- Presses on the plastic piston inside a sealant cartridge with up to 1,500 N.
- The cartridge's bore is 46 mm; the disc must run along it without scraping.
- It sits on the M8 end of a feed rod, clamped between two thin nuts, 13 mm across flats and 4 mm high. A socket wrench tightens the front one.
- Neither nut may touch the piston.
- Drawn fully back, the disc's rear parks on a flat face with a 17 mm hexagonal recess, 4.5 mm deep, which swallows the rear nut.
- Every millimetre that the disc takes up along the rod is lost when loading a cartridge.
- Wet sealant, rain; 100,000 a year.

The disc should press near the piston's edge, hide a nut and stay short, so I dish it. It is 2 mm mild steel, blanked, pressed and pierced in simple tools, then zinc plated.

At 38 mm across it leaves 4 mm all round in the bore. The flat rim bears on the piston, and the sloping wall between hub and rim stiffens the thin sheet.

The depth follows from the nut: 2 mm of floor and 4 mm of nut make 6 mm, so a total of 6.5 mm keeps the nut 0.5 mm behind the rim. The flat hub is about 18 mm across. That seats the nuts, whose corners measure 15 mm, and just spans the flats of the parking recess. The 8.2 mm hole slips over the thread.

The model, in CadQuery:

```python
"""Push disc."""

import math

import cadquery as cq

DISC_T = 2
DISC_D = 38
DISC_DEPTH, DISC_HUB, DISC_CONE, DISC_BEND, DISC_HOLE = 6.5, 21, 31, 3, 8.2

low, high = DISC_T / 2, DISC_DEPTH - DISC_T / 2
slope = math.atan2(high - low, (DISC_CONE - DISC_HUB) / 2)

# Each bend has concentric inner and outer arcs
inner, outer = DISC_BEND, DISC_BEND + DISC_T
setback = (DISC_BEND + DISC_T / 2) * math.tan(slope / 2)
hub_x = DISC_HUB / 2 - setback
rim_x = DISC_CONE / 2 + setback
run, rise = math.sin(slope), 1 - math.cos(slope)

disc = (
    cq.Workplane("XZ")
    .moveTo(DISC_HOLE / 2, 0)
    # underside, from the hole to the rim
    .lineTo(hub_x, 0)
    .tangentArcPoint((hub_x + outer * run, outer * rise), relative=False)
    .lineTo(rim_x - inner * run, DISC_DEPTH - DISC_T - inner * rise)
    .tangentArcPoint((rim_x, DISC_DEPTH - DISC_T), relative=False)
    .lineTo(DISC_D / 2, DISC_DEPTH - DISC_T)
    # top side, back to the hole
    .lineTo(DISC_D / 2, DISC_DEPTH)
    .lineTo(rim_x, DISC_DEPTH)
    .tangentArcPoint((rim_x - outer * run, DISC_DEPTH - outer * rise), relative=False)
    .lineTo(hub_x + inner * run, DISC_T + inner * rise)
    .tangentArcPoint((hub_x, DISC_T), relative=False)
    .lineTo(DISC_HOLE / 2, DISC_T)
    .close()
    .revolve(360, (0, 0, 0), (0, 1, 0))
)

result = disc
```
